The left leg of a hip exoskeleton hangs from a hinge beside the thigh and pushes on a cuff at its front, through a hollow blade. Design the half of that blade that faces the leg; the other half closes it along both edges. From the hinge pin's axis, the blade runs from 9 to 294 mm down. At the top it is 31 x 8.2 mm, broad side to the leg, and fits over a metal tang that slopes 20 degrees forward on its way down, with two M3 threads, 17 and 40 mm down.

At 279 mm down its centre is 71 mm inward and 9 mm behind the middle of the pin, which runs fore and aft. There it is 27 x 7 mm, turned 90 degrees to lie across the thigh's front, and slopes 17 degrees rearward on its way down. It carries a rail with two M2.5 screws, 10.5 mm below and 39 mm above that point along the blade. The hinge end sees 27 N m of fore-and-aft bending and, as the cuff lies inward of the hinge, 7 N m of twist. It must be light; 10,000 a year.

A closed thin tube is the lightest way to carry this bending and twist together, and a tube that turns through 90 degrees can be pressed as two halves. I use 1.2 mm 5052-H32, which forms and welds well. With both halves joined, the root's section modulus, cut square to its slope, is about 418 mm³, so 27 N m makes 65 MPa. The bending stress is highest near 115 mm down, where the blade has half turned its thin side to the push: about 90 MPa. The sheet yields at 160 MPa or more, but beside the welds, which soften it, perhaps at only 65 MPa. At the root the welds lie close to the blade's front and rear, where 27 N m makes about 60 MPa. That margin is thin, so a welded blade must first bear the full bending and twist together without taking a set.

The pressing direction is the main choice. One end's broad face looks sideways and the other's looks forward. Pressed at 45 degrees between the two, both ends stand equally steep in the die and neither is undercut. The shell's edges lie where that direction grazes the oval, all the way down, and are laser-welded to the other half.

The blade is straight above 48 mm and below 228 mm, so that tang and rail meet plain surfaces, and all the turning happens between. After pressing, two 3.4 mm holes are drilled for the tang's screws and two 2.8 mm holes for the rail's. They are on this half, out of sight against the leg.

The part in CadQuery (millimetres):

```python
"""Left inner shell."""

import math
import cadquery as cq

WIDTH = 430
DRUM_T = 42
DRUM_Y = WIDTH / 2 - DRUM_T
HINGE_AHEAD, HINGE_DOWN, HINGE_Z, HINGE_SKEW = 29, 51, 10, 17
BLADE_TOP = 9
BLADE_END = 294
BLADE_WALL = 1.2
TANG_SCREWS = (17, 40)
TANG_SCREW_HOLE = 3.4
BLADE_W, BLADE_T, BLADE_ROOT_W, BLADE_ROOT_T, BLADE_ROOT_SLOPE, BLADE_SWELL = 27, 7, 31, 8.2, 0.36, 1.2
BLADE_STRAIGHT = (48, 228)  # it is straight above and below
BLADE_ROWS = [(74, 25.3, 5, 15), (99, 30.5, 15.5, 35), (133, 32, 31, 58), (161, 26.8, 45, 75), (200, 15.6, 64, 88)]  # down, ahead, inward, twist
CUFF_AHEAD, CUFF_DOWN, CUFF_Y = 26, 310, 112
RAIL_SCREW_Z = (-10.5, 39)
BLADE_X = 90  # the middle of the blade's tip


def sin(degrees):
    return math.sin(math.radians(degrees))


def cos(degrees):
    return math.cos(math.radians(degrees))


def tan(degrees):
    return math.tan(math.radians(degrees))


def polar(r, angle):
    return r * cos(angle), r * sin(angle)


def cross_hole(d, length, plane):
    """A hole along the plane's normal, centred on its origin."""
    return cq.Workplane(plane).circle(d / 2).extrude(length / 2, both=True)


HINGE_Y = DRUM_Y + HINGE_Z
CUFF_IN_HINGE = cq.Location((-HINGE_AHEAD, HINGE_Y - CUFF_Y, HINGE_DOWN), (0, 1, 0), HINGE_SKEW) * cq.Location((CUFF_AHEAD, 0, -CUFF_DOWN))
BLADE_PULL = -45  # the way the shells are pressed, about Z


def blade_row(down):
    """Ahead, inward, twist, width and thickness of the blade at that depth under its pin."""
    tip_x, tip_y, tip_z = (CUFF_IN_HINGE * cq.Location((BLADE_X, 0, 0))).toTuple()[0]
    root = lambda d: (d, BLADE_ROOT_SLOPE * d, 0, 0)
    foot = lambda d: (d, tip_x - (d + tip_z) * tan(HINGE_SKEW), tip_y, 90)
    upper, lower = BLADE_STRAIGHT
    f = min(max((down - upper) / (lower - upper), 0), 1)
    f = f * f * (3 - 2 * f)
    size = (BLADE_ROOT_W + (BLADE_W - BLADE_ROOT_W) * f, BLADE_ROOT_T + (BLADE_T / cos(HINGE_SKEW) - BLADE_ROOT_T) * f + 4 * BLADE_SWELL * f * (1 - f))
    if not upper < down < lower:
        return (*(root if down <= upper else foot)(down)[1:], *size)
    rows = [root(upper - 0.1), root(upper), *BLADE_ROWS, foot(lower), foot(lower + 0.1)]
    k = max(i for i, row in enumerate(rows) if row[0] <= down)
    rate = lambda i, j: (rows[i + 1][j] - rows[i][j]) / (rows[i + 1][0] - rows[i][0])
    slope = lambda i, j: rate(0, j) if i == 1 else rate(i, j) if i == len(rows) - 2 else (rate(i - 1, j) + rate(i, j)) / 2
    step = rows[k + 1][0] - rows[k][0]
    t = (down - rows[k][0]) / step
    return (*((1 + 2 * t) * (1 - t) ** 2 * rows[k][j] + t * (1 - t) ** 2 * step * slope(k, j) + t * t * (3 - 2 * t) * rows[k + 1][j] + t * t * (t - 1) * step * slope(k + 1, j) for j in (1, 2, 3)), *size)


BLADE_DEPTHS = [BLADE_TOP + k * (BLADE_END - BLADE_TOP) / 40 for k in range(41)]


def blade_skin(down, less=0.0):
    """Points of the inner half of the blade's flat oval, from parting to parting, smaller by less: an arc, a line and an arc."""
    ahead, inward, twist, width, thick = blade_row(down)
    r = thick / 2 - less

    def at(end, angle):
        x, y = polar(end * (width - thick) / 2, twist + 180)
        dx, dy = polar(r, angle + 180)
        return ahead + x + dx, inward + y + dy

    first, face, last = BLADE_PULL + 90, twist - 90, BLADE_PULL - 90
    return [at(1, first), at(1, (first + face) / 2), at(1, face), at(-1, face), at(-1, (face + last) / 2), at(-1, last)]


def blade_shell():
    def section(down):
        skin, lining = blade_skin(down), blade_skin(down, BLADE_WALL)[::-1]
        return (
            cq.Workplane("XY", origin=(0, 0, -down))
            .moveTo(*skin[0])
            .threePointArc(skin[1], skin[2])
            .lineTo(*skin[3])
            .threePointArc(skin[4], skin[5])
            .lineTo(*lining[0])
            .threePointArc(lining[1], lining[2])
            .lineTo(*lining[3])
            .threePointArc(lining[4], lining[5])
            .close()
            .val()
        )

    return cq.Workplane(obj=cq.Solid.makeLoft([section(down) for down in BLADE_DEPTHS]))


def rail_screw_plane(z):
    """On the blade's inner face, looking into it."""
    return cq.Plane(CUFF_IN_HINGE * cq.Plane(origin=(BLADE_X - BLADE_T / 2, 0, z), xDir=(0, 1, 0), normal=(1, 0, 0)).location)


def tang_screw_plane(down):
    """On the inner face of the blade's root, looking out of it."""
    return cq.Plane(origin=(BLADE_ROOT_SLOPE * down, BLADE_ROOT_T / 2, -down), xDir=(1, 0, 0), normal=(0, 1, 0))


def make_right_inner_shell():
    shell = blade_shell()
    for z in RAIL_SCREW_Z:
        shell = shell.cut(cross_hole(2.8, BLADE_T, rail_screw_plane(z)))
    for down in TANG_SCREWS:
        shell = shell.cut(cross_hole(TANG_SCREW_HOLE, BLADE_ROOT_T, tang_screw_plane(down)))
    return shell


result = make_right_inner_shell().mirror("XZ")
```
